One cover must close both ends of the turtle's gearbox and let children watch the gears: 400,000 a year. Depths are from the plane of the shells' end edges, heights from the ground under the turtle.

The shells' end is 39.2 mm wide over its two 1.7 mm walls, which run from height 20.3 to 58.7. Four tabs, 4 high and 2.8 wide, stand 1.9 out of the plane, 16.5 either side of the middle at heights 26 and 51.3. Ribs 3.8 to 5.2 deep, which reach from the walls to 14.3 from the middle, have their lower edge at height 44.2. The gearbox's floor, at height 20.6 to 22, has a slot 5 wide, 4.4 to 6.1 deep.

At the front, the head's neck plugs in at height 38.4: a 5.6 mm square peg reaching 6.8 deep, with side notches 2.6 high and 1 deep that end 5.6 deep. A finger on the head brings 480 N mm, nose down; lifting reverses it.

A gear rim runs 0.2 deep, 7 to 8.8 left of the middle. A shaft crosses 8.6 deep. At the rear, a 4.8 mm post crosses 2.5 deep at height 31, the motor's cradle begins 7 deep, and two leads come out above height 53.3, within 8.5 of the middle. Two of the kit's 3.2 mm peg holes flank the neck, 13.5 either side. The cover must open again for repair.

Children must see through it and the neck's peg levers hard on it, which points to clear polycarbonate, injection moulded in a polished tool.

The plate is 1.9 mm thick and recessed 0.4 mm behind, which gives the gear rim 0.6 mm of air. Windows over the four tabs locate it.

The peg sits in a closed box on two stiffeners. Over a couple arm of about 5 mm, 480 N mm means nearly 100 N on its walls. I estimate a peak of 50 MPa against 62, to be tested. Two latches stand free inside the box, so they bend without weakening it. The box ends 6.2 mm from the middle, 0.8 mm short of the gear.

Pressing the head pulls the cover's top outward, so two hooks with steep 80° faces grip behind the ribs. Lifting pulls the bottom, where a square-barbed clip drops into the floor's slot. Pushing that clip up from below with a thin rod frees the cover. The tool reaches the hooks' barbs through windows, which saves slides.

CAD program (build123d, mm):

```python
"""Gearbox cover. z points outward from the face that lies on the body's edges."""

from math import cos, radians, sin, tan
from build123d import *

HOLE = 3.2                  # the kit's standard hole
PLAY = 0.2                  # running fits
SLIP = 0.1                  # pegs and tabs that a barb holds
LEAD = 0.3                  # lead-in chamfer
DRAFT = 1.0
DEEP_DRAFT = 0.6            # long ribs, posts and skirts
SHUT_OFF = 3.5              # where the halves of a mould slide on each other
HALF_WIDTH = 19.7           # from the middle to the parts beside the gearbox
BODY_X = 18.5
BODY_BOTTOM = 20.3
PLATE = 1.7
BODY_Y = HALF_WIDTH - SLIP
INSIDE = BODY_Y - PLATE
LEDGE_Z = 53.3
BOSS_D = 5.6
CATCH_X = 13.3
CATCH_Z = 44.2
TAB_Z = (26.0, 51.3)
TAB_SIZE = (4.0, 2.8)
COVER_T, COVER_TOP, COVER_RIM, COVER_RECESS, COVER_CORNER = 1.9, 59.3, 1.3, 0.4, 1.6
NOTCH_LOW, NOTCH_HIGH, GEAR_NOTCH = 7.6, 9.8, (7.0, 2.0)
SIDE_SOCKET_Y, COVER_BOSS, COVER_RIB_Z, COVER_RIB = 13.5, 2.4, (30.0, 47.0), (1.0, 0.4)
HOOK_Y, HOOK_T, HOOK_W, HOOK_BARB, HOOK_NOSE, HOOK_ANGLE = 15.8, 1.1, 2.8, 0.45, 1.6, 80
CLIP_W, CLIP_X, CLIP_Z, CLIP_NOSE = 4.6, 13.9, 21.3, 1.4        # the clip over the notch: its root's width, its barb's face and crest, and its nose
NECK_SOCKET, NECK_SOCKET_Y, NECK_SOCKET_WALL = 6.0, 6.2, 1.7
LATCH_W, LATCH_T, LATCH_SLIT, LATCH_GAP, LATCH_BARB = 1.6, 1.0, 1.5, 1.1, 0.4
STIFFENER_Y, STIFFENER_T, STIFFENER_Z, STIFFENER = 4.4, 1.1, (23.6, 50.0), 2.0
BARB_LENGTH = 1.6
PIVOT_Z = 57.0
UPPER_NECK, LOWER_NECK = (13.5, -35), (12.4, -61)       # length and angle, from the pivot down
NECK_PEG = 5.6


def polar(r, angle, about=(0, 0)):
    return about[0] + r * cos(radians(angle)), about[1] + r * sin(radians(angle))


NECK_ELBOW = polar(*UPPER_NECK)
NECK_FOOT = polar(*LOWER_NECK, NECK_ELBOW)
NECK_Z = PIVOT_Z + NECK_FOOT[1]
HOOK_CREST = CATCH_X - BODY_X - PLAY - (HOOK_BARB + SLIP) / tan(radians(HOOK_ANGLE))
UP = (Align.CENTER, Align.CENTER, Align.MIN)


def outline(*points):
    """A closed polygon, whichever way round its corners are given."""
    area = sum(a[0] * b[1] - b[0] * a[1] for a, b in zip(points, points[1:] + points[:1]))
    with BuildSketch(mode=Mode.PRIVATE) as shape:
        Polygon(*(points if area > 0 else points[::-1]), align=None)
    return shape.sketch


def span(x0, x1, y0, y1):
    """A rectangle between two corners."""
    return outline((x0, y0), (x1, y0), (x1, y1), (x0, y1))


def turned(*points):
    """A body of revolution about z, from its (radius, z) corners."""
    with BuildPart(mode=Mode.PRIVATE) as body:
        with BuildSketch(Plane.XZ):
            add(outline(*points))
        revolve(axis=Axis.Z)
    return body.part


def drafted(shape, z, amount, taper=DRAFT):
    """A sketch extruded from height z, up or down, and narrowing as it goes."""
    neutral = Plane((0, 0, z), z_dir=(0, 0, amount))
    with BuildPart(mode=Mode.PRIVATE) as prisms:
        for face in shape.faces():
            prism = Solid.extrude(Pos(0, 0, z) * face, (0, 0, amount))
            add(prism.draft(prism.faces() - prism.faces().filter_by(Plane.XY), neutral, taper))
    return prisms.part


def bore(d, z0, z1, low=0.0, high=0.0):
    """What a hole takes away, with a lead-in at its low or its high mouth."""
    r = d / 2
    return turned((0, z0), *(((r + low, z0), (r, z0 + low)) if low else ((r, z0),)), *(((r, z1 - high), (r + high, z1)) if high else ((r, z1),)), (0, z1))


def square(size):
    return span(-size / 2, size / 2, -size / 2, size / 2)


def hook_window(side):
    """The window over one of the cover's hooks, down to the crest of its barb."""
    middle = side * HOOK_Y
    lean = (COVER_T - HOOK_CREST) * tan(radians(SHUT_OFF))
    with BuildPart(mode=Mode.PRIVATE) as window:
        for z, grow, floor in ((HOOK_CREST, 0, CATCH_Z - SLIP), (COVER_T, lean, CATCH_Z - 2 * SLIP)):
            with BuildSketch(Plane.XY.offset(z)):
                add(span(middle - HOOK_W / 2 - grow, middle + HOOK_W / 2 + grow, floor, CATCH_Z + HOOK_BARB + SLIP + grow))
        loft()
    return window.part


def clip_room(depth):
    """The wedge that the cover's clip lies in, to a depth behind the cover; its underside passes through the crest of the barb."""
    lean = (COVER_RECESS + BODY_X - CLIP_X) * tan(radians(SHUT_OFF))
    return drafted(span(-CLIP_W / 2, CLIP_W / 2, CLIP_Z - lean, BODY_BOTTOM + 2 * GEAR_NOTCH[1]), COVER_RECESS, -COVER_RECESS - depth, SHUT_OFF)


def neck_socket():
    """What the socket of the neck's peg takes away."""
    return Pos(0, NECK_Z) * drafted(square(NECK_PEG + PLAY), COVER_T, COVER_RECESS - NECK_SOCKET - COVER_T, DEEP_DRAFT)


edge = ((GEAR_NOTCH[0] / 2 - 0.8, BODY_BOTTOM + GEAR_NOTCH[1]), (GEAR_NOTCH[0] / 2, BODY_BOTTOM), (BODY_Y, BODY_BOTTOM), (BODY_Y, COVER_TOP - COVER_CORNER),
        (BODY_Y - COVER_CORNER, COVER_TOP), (NOTCH_HIGH, COVER_TOP), (NOTCH_LOW, LEDGE_Z))
shape = outline(*edge, *((-x, z) for x, z in edge[::-1]))
sockets = [(s * SIDE_SOCKET_Y, NECK_Z) for s in (-1, 1)]
with BuildPart() as cover:
    extrude(shape, amount=COVER_T)
    chamfer(cover.faces().sort_by(Axis.Z)[-1].edges(), LEAD)
    with BuildSketch():
        add(shape)
        offset(amount=-COVER_RIM, kind=Kind.INTERSECTION)
        for s in (-1, 1):       # full thickness round the windows
            for z in TAB_Z:
                add(span(s * (INSIDE - TAB_SIZE[1] - 1.1), s * BODY_Y, z - TAB_SIZE[0] / 2 - 1.1, z + TAB_SIZE[0] / 2 + 1.1), mode=Mode.SUBTRACT)
    extrude(amount=COVER_RECESS, mode=Mode.SUBTRACT)
    with BuildSketch(Plane.XY.offset(COVER_T)):
        with Locations(*((0, z) for z in COVER_RIB_Z)):
            Rectangle(2 * (BODY_Y - COVER_RIM), COVER_RIB[0])
    extrude(amount=COVER_RIB[1], taper=20)
    with BuildSketch(mode=Mode.PRIVATE) as bosses:
        with Locations(*sockets):
            Circle(BOSS_D / 2)
    add(drafted(bosses.sketch, COVER_RECESS, -COVER_BOSS))
    with Locations(*sockets):
        add(bore(HOLE, -COVER_BOSS, COVER_T, high=2 * LEAD), mode=Mode.SUBTRACT)
    # the neck's socket: a closed box on two stiffeners, in which two latches stand free
    size, end = NECK_PEG + PLAY, COVER_RECESS - NECK_SOCKET
    roof, back, side = size / 2 + NECK_SOCKET_WALL, size / 2 + LATCH_T, LATCH_W / 2 + LATCH_SLIT
    for s in (-1, 1):
        add(drafted(span(s * STIFFENER_Y, s * (STIFFENER_Y + STIFFENER_T), *STIFFENER_Z), COVER_RECESS, -STIFFENER))
    with Locations((0, NECK_Z, 0)):
        add(drafted(span(-NECK_SOCKET_Y, NECK_SOCKET_Y, -roof, roof), COVER_RECESS, -NECK_SOCKET, DEEP_DRAFT))
        add(drafted(square(size + 2 * LEAD), COVER_T, -LEAD, 45), mode=Mode.SUBTRACT)
        for s in (-1, 1):
            add(drafted(span(-back - LATCH_GAP / 2, back + LATCH_GAP / 2, s * LATCH_W / 2, s * side), end, NECK_SOCKET, SHUT_OFF), mode=Mode.SUBTRACT)
            add(drafted(span(s * back, s * (back + LATCH_GAP), -side, side), end, NECK_SOCKET, DEEP_DRAFT), mode=Mode.SUBTRACT)
    add(neck_socket(), mode=Mode.SUBTRACT)
    with BuildSketch(Plane.XZ.offset(-NECK_Z)):
        for s in (-1, 1):
            crest = NECK_PEG / 2 - LATCH_BARB
            add(outline((s * size / 2, end), (s * NECK_PEG / 2, end), (s * crest, end + LATCH_BARB), (s * crest, end + LATCH_BARB + 0.2), (s * size / 2, end + BARB_LENGTH)))
    extrude(amount=LATCH_W / 2, both=True)
    # Two hooks catch behind the side plates' ribs and hold the cover when the head is pressed down. Once the clip is free, they let go as the lower edge swings out.
    # Each lies under a window that the tool needs
    catch, top = CATCH_X - BODY_X, CATCH_Z - SLIP
    for s in (-1, 1):
        middle = s * HOOK_Y
        for z, under in ((catch - HOOK_NOSE, top - HOOK_T), (COVER_RECESS, top - HOOK_T - SLIP)):
            w = HOOK_W / 2 + (z - HOOK_CREST) * tan(radians(SHUT_OFF))
            with BuildSketch(Plane.XY.offset(z)):
                add(span(middle - w, middle + w, under, top))
        loft()
        add(hook_window(s), mode=Mode.SUBTRACT)
        with BuildSketch(Plane.YZ.offset(middle)):
            add(outline((top - SLIP, catch - HOOK_NOSE), (top, catch - HOOK_NOSE), (CATCH_Z + HOOK_BARB, HOOK_CREST - 0.2), (CATCH_Z + HOOK_BARB, HOOK_CREST), (top, catch - PLAY), (top - SLIP, catch - PLAY)))
        extrude(amount=HOOK_W / 2 - SLIP, both=True)
    # A clip over the notch drops its square barb into the floor's slot and holds the lower edge when the head is lifted; it is pushed free from below
    ledge, nose, sill = CLIP_X - BODY_X, CLIP_X - CLIP_NOSE - BODY_X, BODY_BOTTOM + GEAR_NOTCH[1]
    with BuildSketch(Plane.YZ):
        add(outline((sill, COVER_RECESS), (sill, 0), (sill - SLIP, ledge), (CLIP_Z, ledge), (CLIP_Z + SLIP / 2, ledge - 0.2), (sill - 2 * SLIP, nose),
                    (sill - 2 * SLIP + HOOK_T, nose), (sill + COVER_RIM, 0), (sill + COVER_RIM, COVER_RECESS)))
    clip = extrude(amount=CLIP_W, both=True, mode=Mode.PRIVATE)
    add(clip & clip_room(-nose))
    windows = [(s * (INSIDE - TAB_SIZE[1] / 2), z) for s in (-1, 1) for z in TAB_Z]
    with Locations(*windows):
        Box(TAB_SIZE[1] + 2 * SLIP, TAB_SIZE[0] + 2 * SLIP, COVER_T, align=UP, mode=Mode.SUBTRACT)
    with BuildSketch():
        with Locations(*windows):
            Rectangle(TAB_SIZE[1] + 2 * SLIP + 2 * LEAD, TAB_SIZE[0] + 2 * SLIP + 2 * LEAD)
    extrude(amount=LEAD, taper=45, mode=Mode.SUBTRACT)

result = cover.part
```
